Design the arch that forms one side of a folding walking frame: front leg, handrail and rear leg. The datum is where the front leg's axis meets the handrail's; the rear leg's axis meets it 278 mm behind, and each leg leans 6° outward from square to the handrail. An 8 mm pivot tube, parallel to the front leg, crosses the handrail 76 mm back, and a 116 mm grip for 25 mm tube is centred at 147 mm. Down the front leg, hinge rings of 25.2 mm bore run between 82 and 292 mm, an 8 mm sprung button faces forward at 244 mm, and a 5 mm rivet faces back at 297.5 mm. Down both legs, a 5 mm rivet passes through fore and aft at 447 mm, and an 8 mm sprung button faces into the arch at 684 mm, holding a sliding extension of 25.6 mm bore. The grip carries 500 N, and a snag puts 24 Nm on the forward button. The whole frame may weigh 3 kg; 100,000 arches a year.

Grip, rings and extensions all call for 25 mm tube, and the mass limit calls for aluminium: 6061-T6 with a 1.2 mm wall. Taken as a beam on its corners, the handrail sees 34.6 Nm under the grip, or 68 MPa. The forward button is harder on it: 24 Nm at 11.9 mm radius is about 2,000 N, and 208 MPa of bearing on the wall. That is under the yield, near 240 MPa, but close enough to need a test.

The bends have a radius of 75 mm, three diameters, and end 67.5 mm from each corner. That leaves the pivot hole and both ends of the grip on straight tube. The bends stretch the outer wall by about 17%, and T6 breaks near 10%, so the tube is bent as T4 and aged to T6 before it is drilled. The legs run to 726 mm, 42 mm past the lower buttons, to guide the extensions.

Button holes are 8.2 mm, so they guide the shank closely. The three holes that face into the arch are pierced before bending, since the opposite leg would block the tool. The others are drilled afterwards in one jig, from outside. Anodising comes last.

The model, in FreeCAD:

```python
"""Side frame."""

import math

import FreeCAD as App
import Part
from FreeCAD import Vector

RAIL = 278
LEAN = 6
WALL = 1.2                              # all aluminium tube
LEG_D, LEG_BEND = 25, 75
LEG_END = 726                           # inside the extension
RIVET_HOLE = 5.2
RIVET_AT = 447
BUTTON_AT = 684
LIP = 3
SLEEVE_TOP = 103
SLEEVE_L = 186
MODE_AT = 244
REST_D = 10
REST_GAP = 0.5                          # between the lower hinge ring and the 10 mm washer under the rivet's head
PIVOT_AT = 76
SPACER_HOLE = 8.1
CLOSE_HOLE = 8.2                        # guides a button
FRONT_LEG = App.Placement(Vector(0, 0, 0), App.Rotation(Vector(1, 0, 0), -LEAN))
REAR_LEG = App.Placement(Vector(0, RAIL, 0), App.Rotation(Vector(0, 0, 1), 180)) * FRONT_LEG
ARCH = (FRONT_LEG, REAR_LEG)
PIVOT = App.Placement(Vector(0, PIVOT_AT, 0), App.Rotation()) * FRONT_LEG      # the pivot tube is parallel to the front leg


def down(depth):
    return App.Placement(Vector(0, 0, -depth), App.Rotation())


def radial(depth):
    """On a tube's axis, with z pointing out through the wall along +y."""
    return down(depth) * App.Placement(Vector(0, 0, 0), App.Rotation(Vector(1, 0, 0), -90))


FRAME_HOLES = [
    *(leg * radial(BUTTON_AT) for leg in ARCH),
    FRONT_LEG * App.Placement(Vector(0, 0, 0), App.Rotation(Vector(0, 0, 1), 180)) * radial(MODE_AT),
]
REST_AT = SLEEVE_TOP + SLEEVE_L + LIP + REST_GAP + REST_D / 2
BEND_START = LEG_BEND * math.tan(math.radians(90 - LEAN) / 2)      # from the corner to the end of the arc


def on_leg(leg, depth):
    """A point on a leg's axis."""
    return (leg * down(depth)).Base


def drill(location, d, both=False):
    length = LEG_D
    if both:
        location = location * down(LEG_D)
        length = 2 * LEG_D
    tool = Part.makeCylinder(d / 2, length)
    tool.Placement = location
    return tool


def sweep(radius):
    section = Part.Wire([Part.makeCircle(radius)])
    section.Placement = FRONT_LEG * down(LEG_END)
    return path.makePipeShell([section], True, False)


bend_centre = Vector(0, BEND_START, -LEG_BEND)
bend_middle = bend_centre * (1 - LEG_BEND / bend_centre.Length)
front_bend = on_leg(FRONT_LEG, BEND_START)
rear_bend = on_leg(REAR_LEG, BEND_START)
rail_front = Vector(0, BEND_START, 0)
rail_rear = Vector(0, RAIL - BEND_START, 0)

path = Part.Wire([
    Part.makeLine(on_leg(FRONT_LEG, LEG_END), front_bend),
    Part.Arc(front_bend, bend_middle, rail_front).toShape(),
    Part.makeLine(rail_front, rail_rear),
    Part.Arc(rail_rear, Vector(0, RAIL - bend_middle.y, bend_middle.z), rear_bend).toShape(),
    Part.makeLine(rear_bend, on_leg(REAR_LEG, LEG_END)),
])

frame = sweep(LEG_D / 2).cut(sweep(LEG_D / 2 - WALL))
for hole in FRAME_HOLES:
    frame = frame.cut(drill(hole, CLOSE_HOLE))
for leg in ARCH:
    frame = frame.cut(drill(leg * radial(RIVET_AT), RIVET_HOLE, both=True))
frame = frame.cut(drill(PIVOT, SPACER_HOLE, both=True))
frame = frame.cut(drill(FRONT_LEG * radial(REST_AT), RIVET_HOLE))

result = frame
Part.show(result)
```
